A free-running wheel on a pool cleaner needs a plain bearing that works wet, with sand about and no seal. Measured outward from the wheel's inner face, the wheel's bore tapers from 12.0 mm to 11.52 mm over 22 mm. The fixed axle is 8 mm stainless steel; its boss ends 1.5 mm inside the datum, and its 13 mm head starts 22.7 mm outside it. The load is up to 80 N, centred 17 mm outward, at 40 rpm. With four wheels on each machine, 240,000 are needed a year.

Acetal slides on stainless steel without grease and hardly swells in water, so the bush is moulded from it. The load lies over the outer half of the bore, so the pressure is about 80 N / (8 x 11 mm) = 0.9 MPa, which is little for acetal.

The outside follows the wheel's taper, 0.08 mm larger, for a press fit. A flange 17 mm across and 1.3 mm thick runs against the axle's boss with 0.2 mm to spare. The other end stands 0.4 mm out of the hub, so the axle's head rubs on acetal and not on the wheel; 0.3 mm is left there.

Two mould pins meet in the middle of the bore. It is 8.2 mm there and opens to 8.44 mm at the ends. The wheel can therefore tilt by about 1 degree, which I accept at this speed.

The part in CadQuery (millimetres):

```python
"""Wheel bush. Flanged plain bearing, in the wheel's own z."""

import cadquery as cq

HUB_L = 22
BUSH_D, BUSH_TAPER, BUSH_FLANGE_D, BUSH_FLANGE_T, BUSH_PLAY = 12, 0.24, 17, 1.3, 0.2
AXLE_D = 8

bore, seat, end = (AXLE_D + BUSH_PLAY) / 2, BUSH_D / 2 + 0.04, HUB_L + 0.4

# A half section (radius, z) to revolve about Z.
bush = (
    cq.Workplane("XZ")
    .polyline([
        (bore + 0.4, -BUSH_FLANGE_T),
        (BUSH_FLANGE_D / 2, -BUSH_FLANGE_T),
        (BUSH_FLANGE_D / 2, 0),
        (seat, 0),
        (seat - BUSH_TAPER, end - 0.6),
        (seat - 0.6, end),
        (bore + BUSH_TAPER / 2, end),
        (bore, HUB_L / 2),
        (bore + BUSH_TAPER / 2, 0.3 - BUSH_FLANGE_T),
    ])
    .close()
    .revolve(360, (0, 0, 0), (0, 1, 0))
)

result = bush
```
